A hand key that unlocks chuck jaws; one goes with every chuck, 500 a year.
- It enters a bolt near the chuck's rim. Depths are from the bolt's outer end: a mouth 18 mm wide and 7 deep, a 12.1 mm hexagon down to 15, then a 12 mm bore down to 31.
- At 16.5 deep, the 1.5 mm tip of a sprung catch stands 2 mm from the axis. The bolt turns only with the tip held at 4.5 mm.
- Once the bolt has turned, the catch can back off only 0.5 mm more. The key must then be trapped.
- Back in the locked position the key must be thrown out, by a spring of 14.6 mm bore, 17.4 mm outside and 52 mm free length. It gives 36 N when pressed to 22 mm, and stays on the key.
- The handle is a bought pin, 8 x 100 mm.
- Torque: up to 10 Nm. Oily hands, coolant.

The catch decides the nose. A 9 mm neck, 7 to 11 mm below the shoulder, holds the tip at 4.5 mm when the key is home. Below it an 11.8 mm collar passes the 12 mm bore but would need the catch at 5.9 mm, which a turned bolt doesn't allow, so the key is trapped. The ramps are near 30 degrees. The end is 3.8 mm wide, so it starts under the tip at 2 mm radius.

A 12 mm hexagon, 7 mm long, turns the bolt. The shoulder rests on the mouth's floor.

Above it a 14.2 mm stem carries the spring inside the 18 mm mouth. The stem is 22 mm long, which sets the spring's pressed length. Its last 3 mm are 14.7 mm across, and the end coils grip there by 0.1 mm.

The 18 mm shank ends at 110 mm, with a 7.97 mm reamed hole for a pressed-in handle.

I turn it from 42CrMo4, mill the hexagon and induction-harden the nose, where the catch rubs.

CAD program (CadQuery, mm):

```python
"""Safety key. z = 0 is its shoulder, 7 mm below the bolt's outer end when the key is home; z points to the handle."""

import math

import cadquery as cq

EDGE = 1
HEX = 12
DOWEL_D = 8
KEY_D = 18
KEY_L = 110
KEY_HEX = 7
KEY_NECK = 9
KEY_COLLAR = 11.8
HANDLE_AT = 96
KEY_NOSE = [(KEY_NECK, -KEY_HEX), (KEY_NECK, -11), (KEY_COLLAR, -13.5), (KEY_COLLAR, -16), (3.8, -23)]
HANDLE_HOLE = DOWEL_D - 0.03
KEY_STEM, KEY_STEM_L, KEY_SEAT, KEY_SEAT_L = 14.2, 22, 14.7, 3  # the spring's bore, 14.6 at most, grips the seat


def turned(*profile):
    """A solid of revolution about z from (diameter, z) corners."""
    return (
        cq.Workplane("XZ")
        .polyline([(d / 2, z) for d, z in profile])
        .close()
        .revolve(360, (0, 0, 0), (0, 1, 0))
    )


key = turned((0, KEY_L), (KEY_D - 2 * EDGE, KEY_L), (KEY_D, KEY_L - EDGE), (KEY_D, KEY_STEM_L),
             (KEY_SEAT, KEY_STEM_L), (KEY_SEAT, KEY_STEM_L - KEY_SEAT_L), (KEY_STEM, KEY_STEM_L - KEY_SEAT_L - EDGE),
             (KEY_STEM, 0), (KEY_NECK, 0), *KEY_NOSE, (0, KEY_NOSE[-1][1]))

corner_r = HEX / 2 / math.cos(math.radians(30))
corners = [
    (corner_r * math.cos(math.radians(a)), corner_r * math.sin(math.radians(a)))
    for a in range(30, 390, 60)
]
hexagon = cq.Workplane("XY").polyline(corners).close().extrude(-KEY_HEX)

handle_hole = (
    cq.Workplane("XZ", origin=(0, 0, HANDLE_AT))
    .circle(HANDLE_HOLE / 2)
    .extrude(KEY_D, both=True)
)

result = key.union(hexagon).cut(handle_hole)
```
